A small tracked robot's idler wheel is a toothed polyethylene disc 6.4 mm thick, too thin to hold its bearing square, and this part backs it up on the inner side. The bearing is a flanged bronze bushing, 9.6 mm outside, which enters from the wheel's outer face and reaches 11.1 mm in; four 4-40 countersunk screws, 12.7 mm long, come through the wheel on a 20 mm circle, and a 12.7 mm thrust washer runs on the part's far face, 5 mm from the wheel. Track tension and weight load the wheel with up to 55 N at 120 rpm, in dust and drips, and 120 are needed a year.

The wheel alone would grip only 6.4 mm of the bushing. A 5 mm disc behind it takes another 4.7 mm, and the bushing ends 0.3 mm below the far face, so the thrust washer runs on the plastic.

I mill it from acetal plate, which is stiff, takes up little water and holds a reamed press fit. The bore is 9.5 mm, a 0.1 mm press on the bushing.

The screws need metal threads. Knurled nuts, 5 mm across and 3 mm deep, are pressed in from the far face and bear on the 2 mm of acetal left below them, so tightening pulls them further in. Their pockets start 7.5 mm from the axis and the washer ends at 6.35 mm, so the two stay clear of each other. An outside diameter of 32 mm leaves 3.5 mm of wall round the pockets.

CAD program (CadQuery, mm):

```python
"""Bushing holder. z = 0 lies on the wheel; the nuts are pressed into the other face."""

import cadquery as cq

UNC4_CLEAR = 3.1
HOLDER_D, HOLDER_T, HOLDER_PCD, PRESS_NUT_D, PRESS_NUT_H = 32, 5, 20, 5, 3  # behind the idler
BUSHING_D = 9.5

holder = (
    cq.Workplane("XY")
    .circle(HOLDER_D / 2)
    .circle(BUSHING_D / 2)
    .extrude(HOLDER_T)
)
holder = (
    holder.faces(">Z")
    .workplane(origin=(0, 0, HOLDER_T))
    .polarArray(HOLDER_PCD / 2, 45, 360, 4)
    .cboreHole(UNC4_CLEAR, PRESS_NUT_D, PRESS_NUT_H)
)

result = holder
```
